Top plate of a drone's centre frame, 60 a year, outdoors under a cover. Datum: aircraft centre, x left, y aft, mm.

M3 screws from above, into the parts below:
- leg brackets (±105 and ±121, at y 10, 22, 34)
- spacers (0,-3) (±62,-74) (±106,104) (±30,184)
- bulkhead (±28,-86) (±28,-78); its wall rises past the plate in front of y = -90
- arm roots (±131.1,-47.4) (±105.3,-67.9) (±107.1,-20.5) (±84.4,-38.5) (±100.8,156.4) (±81.9,183.5) (±70.2,137.4) (±53.6,161.2)

On top:
- M3 posts (±36,±12), dampers (±20,±55)
- boxes on M3 clinch nuts, 4.2 mm shank: (±38,101) (±38,171) (-89,-7) (-57,-7) (-89,79) (-57,79) (57,6) (89,6) (57,66) (89,66)

Reach from above, frame closed:
- plugs (±56,28) (±56,46) (±10,114) (±28,114)
- fuses round (0,33) (0,80)
- M5 terminals (±42,68) (±42,84)
- arm cables near (±59,-39) (±72,103)

Gimbal leads pass at (0,-70), an antenna lead in a 14 mm grommet at (-115,-7). Landing presses the brackets together with 5.1 kN.

The plate must be open enough for hands and plugs, yet carry 5.1 kN from bracket to bracket. 7075-T6 sheet, 2 mm thick, is laser cut with every hole in one pass, then deburred and anodised. At about 87 HRB it is too hard for common stainless clinch nuts, which are made for up to about 70 HRB: the boxes' nuts are of hardened stainless steel, made for sheet up to 90 HRB, and are pressed in after anodising. Their holes are drawn at 4.3 mm, to measure 4.25 to 4.33 mm after anodising; 4.2 mm would leave the shank no room.

The hatches are placed so that a strip from y = -20 to 15 runs between the brackets with screw holes only. At the posts' screws 28 mm is left: 5,100 / (28 × 2) = 91 MPa on average. The brackets push 24.5 mm aft of the strip's middle, which adds bending in the plate's plane. It is worst at the clinch nut's hole (57,6), between two hatches: with 4.3 mm gone, 61.4 mm² is left, its middle lies at y = -3.7 and its second moment of area is 6,420 mm⁴. If the strip takes it alone, the aft edge sees 5,100 / 61.4 + 5,100 × 25.7 × 18.7 / 6,420 = 83 + 382 = 465 MPa, against about 470 MPa at yield: next to no margin. The spacer at (0, -3) halves the 200 mm span, but the strip still relies on its clamped ends and on the plate beside it, so this is to be tested.

Ten hatches, with 6 mm corners, open over plugs, fuses and cables. The terminals need only 11 mm holes for a key. The outline, about 278 × 280 mm, runs just outside the outer screws.

The model, in FreeCAD:

```python
"""Upper plate."""

import FreeCAD as App
import Part
from FreeCAD import Vector
from math import cos, radians, sin, tan

MOTOR_XY = 353.5
ARM_L = 260  # hinge face to rotor axis
FRONT_ANGLE, REAR_ANGLE = 38.5, 55  # off the nose and off the tail
PLATE_T = 2
COLLAR_SCREW_Y = 14.5
CLAMP_BOLT_Y = 16.5
ROOT_CLAMP = {"front": 118, "rear": 60}  # inward from the hinge face
ROOT_SPAN = 36  # from that clamp on to the collar
LEG_Y = 22
BRACKET_SCREW_X = (105, 121)
BRACKET_SCREW_Y = 12
POST_XY = (36, 12)
GIMBAL = (0, -248, 329)
BAR_Y = (98, 110)
ROLL_MOTOR = (69, 24)
ROLL_PLATE_Y, ROLL_PLATE_T = BAR_Y[1] + ROLL_MOTOR[1], 3
DAMPER = (15, 15)
BULKHEAD_Y = GIMBAL[1] + ROLL_PLATE_Y + ROLL_PLATE_T + DAMPER[1]
BULKHEAD_T, PILLAR_X, PILLAR_Y = 6, 28, (-86, -78)
SPACER_XY = [(106, 104), (30, 184), (62, -74)]
MIDDLE_SPACER = (0, -3)  # halves the upper plate's span between the leg brackets, against buckling
BOARD_Y = 58
STUD_X = 42
STUD_Y = {"red": 10, "black": 26}
STUD_KEY_HOLE = 11
GROMMET = (11, 14, 18)
DECK_DAMPER_XY = (20, 55)
UNITS = {"Mission computer": ((0, 136), (90, 60, 28), (76, 70)), "Radio": ((-73, 36), (50, 76, 18), (32, 86)),
         "Gimbal controller": ((73, 36), (50, 50, 14), (32, 60))}
CLINCH_HOLE = 4.3  # for M3 clinch nuts of hardened stainless steel, 4.2 mm shank; 4.25 to 4.33 after anodising
MIDDLE_HATCHES = [((0, 136), (76, 52)), ((0, 80), (64, 30)), ((0, 33), (52, 32)), ((0, -70), (40, 14))]
SIDE_HATCHES = [((72, 37), (44, 44)), ((59, -39), (34, 38)), ((72, 103), (36, 34))]  # over the front outlets, at the front stubs' mouths, and near the rear ones
ANTENNA_HOLE = (-115, -7)
SIDES = (1, -1)
CLEAR = {2.2: 2.4, 2.5: 2.8, 3: 3.4, 4: 4.5, 5: 5.5}


def outline(corners):
    """A closed face through corners (u, v, radius), counterclockwise."""
    points = [Vector(u, v, 0) for u, v, _ in corners]
    arcs = []
    for i, p in enumerate(points):
        radius = corners[i][2]
        back = (points[i - 1] - p).normalize()
        ahead = (points[(i + 1) % len(points)] - p).normalize()
        half = back.getAngle(ahead) / 2
        inward = (back + ahead).normalize()
        reach = radius / tan(half)
        arcs.append((p + back * reach, p + inward * (radius / sin(half) - radius), p + ahead * reach))
    edges = []
    for i, (start, middle, end) in enumerate(arcs):
        edges.append(Part.Arc(start, middle, end).toShape())
        edges.append(Part.LineSegment(end, arcs[(i + 1) % len(arcs)][0]).toShape())
    return Part.Face(Part.Wire(edges))


def both_sides(half):
    """Corners on the side of +u, and their mirror images."""
    return half + [(-c[0], *c[1:]) for c in half[::-1]]


def oblong(width, height, radius, at=(0, 0)):
    x, y = at
    return outline([(x + a * width / 2, y + b * height / 2, radius) for a, b in ((-1, -1), (1, -1), (1, 1), (-1, 1))])


def four(u, v):
    return [(a * u, b * v) for a in SIDES for b in SIDES]


BRACKET_SCREWS = [(x, s * BRACKET_SCREW_Y) for x in BRACKET_SCREW_X for s in (-1, 0, 1)]


def arm_way(end, side):
    if end == "front":
        return Vector(side * sin(radians(FRONT_ANGLE)), -cos(radians(FRONT_ANGLE)), 0)
    return Vector(side * sin(radians(REAR_ANGLE)), cos(radians(REAR_ANGLE)), 0)


def root_spots(inward, across):
    spots = []
    for end in ROOT_CLAMP:
        for side in SIDES:
            way = arm_way(end, side)
            motor = Vector(side * MOTOR_XY, -MOTOR_XY if end == "front" else MOTOR_XY, 0)
            middle = motor - way * (ARM_L + ROOT_CLAMP[end] + inward)
            spots += [(middle.x - s * across * way.y, middle.y + s * across * way.x) for s in SIDES]
    return spots


def mirrored(points):
    return [(s * x, y) for x, y in points for s in SIDES]


def unit_screws(name):
    (x, y), _, (u, v) = UNITS[name]
    return [(x + a, y + b) for a, b in four(u / 2, v / 2)]


PLATE_OUTLINE = both_sides([(80, BULKHEAD_Y + BULKHEAD_T + 0.5, 5), (139, -49, 4), (111, 160, 4), (89, 191, 4)])
CLAMP_BOLTS = root_spots(0, CLAMP_BOLT_Y)
SPACERS = mirrored(SPACER_XY) + [MIDDLE_SPACER]
FRAME_SCREWS = (root_spots(ROOT_SPAN, COLLAR_SCREW_Y) + SPACERS + mirrored([(PILLAR_X, y) for y in PILLAR_Y])
                + mirrored([(x, LEG_Y + y) for x, y in BRACKET_SCREWS]))
UNIT_SCREWS = [p for name in UNITS for p in unit_screws(name)]
STUDS = mirrored([(STUD_X, BOARD_Y + y) for y in STUD_Y.values()])


def flat_holes(points, d=CLEAR[3]):
    return [Part.makeCylinder(d / 2, PLATE_T, Vector(x, y, 0)) for x, y in points]


def make_upper_plate():
    """Once screwed down it stays on: the arms' leads are drawn in, coiled and plugged through its hatches. An unbroken strip between the leg brackets takes a landing's thrust."""
    up = Vector(0, 0, PLATE_T)
    plate = outline(PLATE_OUTLINE).extrude(up)
    holes = flat_holes(CLAMP_BOLTS + FRAME_SCREWS + four(*POST_XY) + four(*DECK_DAMPER_XY)) + flat_holes(UNIT_SCREWS, CLINCH_HOLE)
    hatches = [oblong(*size, 6, at) for at, size in MIDDLE_HATCHES] + [oblong(*size, 6, p) for at, size in SIDE_HATCHES for p in mirrored([at])]
    holes += [hatch.extrude(up) for hatch in hatches]
    holes += flat_holes(STUDS, STUD_KEY_HOLE) + flat_holes([ANTENNA_HOLE], GROMMET[1])
    return plate.cut(holes)


result = make_upper_plate()
Part.show(result)
```
